A servo crank swings a robot hand's thumb through a short bar; please design the bar.

Take the crank's axis as datum, with the thumb's axis 20.8 mm away along X and parallel to it. Both arms are 11.5 mm long and end in 2 mm steel pins that are fixed in the arms, so the bar turns on both. The arms stay parallel. They start 36° below the X line and swing on to 136°.

The slots that take the bar are 3.3 mm high. At the same level the crank has a hub of 7.25 mm radius, and the bar must pass it at full swing. The thumb's body reaches 4.3 mm from its own axis toward the bar at rest.

The servo stalls at 0.59 N m, and the bar may be pushed or pulled. Indoor use, 200 a year.

The force is greatest at the start, where the arm stands 36° from the bar: 0.59 / (0.0115 × sin 36°) = 87 N.

At full swing the bar's centre line passes 8.0 mm from the crank's axis. A straight bar 4 mm wide would cut 1.3 mm into the 7.25 mm hub, so the bar is bowed by 1.5 mm on a 30 mm radius. That leaves about 0.2 mm, which is tight and should be checked on the first prints.

The bow adds bending. On a 4 x 2.8 mm section, 87 N gives 8 MPa direct and 87 × 1.5 / 7.5 = 17 MPa in bending. PA12 carries the 25 MPa.

At 2.8 mm thick, the bar has 0.25 mm above and below in its slots. The eyes are 5.4 mm across, and their holes are printed small and drilled to 2.15 mm to run on the pins. It is sintered, since 200 a year don't repay a mould.

The model, in FreeCAD:

```python
"""Link bar. The origin is the axis of the crank's pin at mid-thickness, not the crank's own axis. X runs to the thumb's pin, and the bar bows toward -Y, away from the hub."""

import math
import FreeCAD as App
import Part
from FreeCAD import Vector

FREE = 2.1
LEAD_IN = 0.3
ABDUCTION_AXIS = (35.4, -14.5)
CRANK_AXIS = (14.6, -14.5)
BAR_T = 2.8
BAR_W = 4
BAR_BOW = 2.2
BAR_BEND_R = 30
BAR_EYE = 2.7
BAR_L = ABDUCTION_AXIS[0] - CRANK_AXIS[0]


def bend(y, z):
    """The start, middle and end of the arc that rounds the bar's corner at mid-length."""
    slope = math.atan2(BAR_BOW, BAR_L / 2)
    leg = BAR_BEND_R * math.tan(slope)
    sag = BAR_BEND_R / math.cos(slope) - BAR_BEND_R
    dx, dy = leg * math.cos(slope), leg * math.sin(slope)
    return (
        Vector(BAR_L / 2 - dx, y + dy, z),
        Vector(BAR_L / 2, y + sag, z),
        Vector(BAR_L / 2 + dx, y + dy, z),
    )


def pin_bore(x, d, low, high):
    """A pin's hole with a lead-in at low and at high."""
    profile = Part.makePolygon([
        Vector(0, 0, low),
        Vector(d / 2 + LEAD_IN, 0, low),
        Vector(d / 2, 0, low + LEAD_IN),
        Vector(d / 2, 0, high - LEAD_IN),
        Vector(d / 2 + LEAD_IN, 0, high),
        Vector(0, 0, high),
        Vector(0, 0, low),
    ])
    bore = Part.Face(profile).revolve(Vector(0, 0, 0), Vector(0, 0, 1), 360)
    return bore.translated(Vector(x, 0, 0))


def make_link_bar():
    half = BAR_W / 2
    low, high = -BAR_T / 2, BAR_T / 2

    outer = bend(-half - BAR_BOW, low)
    inner = bend(half - BAR_BOW, low)
    corners = [
        Vector(0, -half, low),
        Vector(BAR_L, -half, low),
        Vector(BAR_L, half, low),
        Vector(0, half, low),
    ]
    outline = Part.Wire([
        Part.makeLine(corners[0], outer[0]),
        Part.Arc(*outer).toShape(),
        Part.makeLine(outer[2], corners[1]),
        Part.makeLine(corners[1], corners[2]),
        Part.makeLine(corners[2], inner[2]),
        Part.Arc(*reversed(inner)).toShape(),
        Part.makeLine(inner[0], corners[3]),
        Part.makeLine(corners[3], corners[0]),
    ])
    bar = Part.Face(outline).extrude(Vector(0, 0, BAR_T))

    for x in (0, BAR_L):
        bar = bar.fuse(Part.makeCylinder(BAR_EYE, BAR_T, Vector(x, 0, low))).removeSplitter()
        bar = bar.cut(pin_bore(x, FREE, low, high))
    return bar.removeSplitter()


result = make_link_bar()
Part.show(result)
```
